On a robot's turret, the cable harness passes the front edge of an upright iron wall before it loops up to the arm. It needs a firm point there, to which it can be tied.

- Fixing: two M8 threads, one 52 mm above the other, in a pad on the wall's outer face. Take the point midway between them as the datum.
- The wall is 37 mm thick with its pad. Its top edge is 77 mm above the datum, and its front edge 28 mm in front.
- The harness is 56 mm thick and, where it is tied, runs level, front to back. Its axis passes there 60 mm in front of the datum, 40 mm above it and 59 mm inward from the pad's face. Behind the tie it bends further inward, past the wall.
- Beyond the harness, the end of the arm's crank pin swings past, 95 mm inward from the pad's face.
- The harness tugs at the tie whenever the arm moves.
- Oil mist and coolant; 3,000 a year.

The screws are on the wall's outer face and the harness runs further in, so the bracket reaches over the top. One strip of 3 mm S235, laser-cut and bent twice, does it: up the outside, across above the wall, and down again.

The crosspiece's underside is 80.5 mm above the datum, which clears the wall's top by 3.5 mm. The hanging leg stands 87.5 mm in from the pad, just beyond the harness's inner side, so the bundle lies against it. Its far side, 90.5 mm in, clears the crank pin by 4.5 mm.

The blank is 104 mm wide, enough to take in the screws at one side and the harness at the other. The hanging leg is cut down to a tongue that tapers from 56 to 40 mm. A 9 mm hole in the crosspiece and another in the tongue let a tie go round the bundle. The tie's head belongs on top of the crosspiece, since behind the tongue the crank pin could strike it. Square laser-cut edges would chafe the tie and the harness at every tug, so those of the tongue, of both tie holes and along the strip's two sides are rounded to 0.5 mm, while the blank is still flat. Paint keeps off rust.

CAD program (CadQuery, mm):

```python
"""Turret cable bracket: x runs inward from the pad's face, y up and z to the rear. The brief's datum is at (0, 458, 84)."""

import cadquery as cq

CLEAR = {4: 4.5, 5: 5.5, 6: 6.6, 8: 9, 10: 11, 12: 13.5, 16: 17.5, 20: 24}  # ISO 273
SHEET = 3
BEND = 3  # inner radius
OUTER = BEND + SHEET  # outer radius
WIDTH = 104
EDGE = 0.5  # rounding of the cut edges, for the harness and its tie

# The middle planes of the three legs: x along the leg, y across the strip
upright = cq.Plane((-SHEET / 2, 412, 0), (0, 1, 0), (1, 0, 0))
crosspiece = cq.Plane((-SHEET / 2, 540, 0), (1, 0, 0), (0, -1, 0))
hanging = cq.Plane((89, 540, 0), (0, -1, 0), (-1, 0, 0))

# Bent sheet
top = 540 + SHEET / 2
inner = 89 - SHEET / 2
outer = 89 + SHEET / 2
bend_start = top - OUTER
strip = (
    cq.Workplane("XY")
    .moveTo(-SHEET, 412)
    .lineTo(-SHEET, bend_start)
    .tangentArcPoint((OUTER, OUTER))
    .lineTo(outer - OUTER, top)
    .tangentArcPoint((OUTER, -OUTER))
    .lineTo(outer, 480)
    .lineTo(inner, 480)
    .lineTo(inner, bend_start)
    .tangentArcPoint((-BEND, BEND))
    .lineTo(BEND, top - SHEET)
    .tangentArcPoint((-BEND, -BEND))
    .lineTo(0, 412)
    .close()
    .extrude(WIDTH)
)

# Holes
for plane, places in [
    (upright, [(20, 84), (72, 84)]),
    (crosspiece, [(32, 37)]),
    (hanging, [(17, 24)]),
]:
    strip = strip.cut(
        cq.Workplane(plane).pushPoints(places).circle(CLEAR[8] / 2).extrude(SHEET, both=True)
    )

# Cut corner of the hanging leg
strip = strip.cut(
    cq.Workplane(hanging)
    .polyline([(14, 104), (60, 104), (60, 40), (14, 56)])
    .close()
    .extrude(SHEET, both=True)
)

# The hanging leg's edges, all but the two where its bend begins; the rounding runs on along the strip's sides
tongue = (
    strip.faces("|X")
    .filter(lambda f: f.Center().x > inner - 1)
    .edges()
    .filter(lambda e: e.Center().y < bend_start - 0.01)
)
tie_hole = (
    strip.faces("|Y")
    .filter(lambda f: f.Center().y > top - SHEET - 1)
    .edges("%CIRCLE")
)  # in the crosspiece

result = strip.newObject(tongue.vals() + tie_hole.vals()).fillet(EDGE)
```
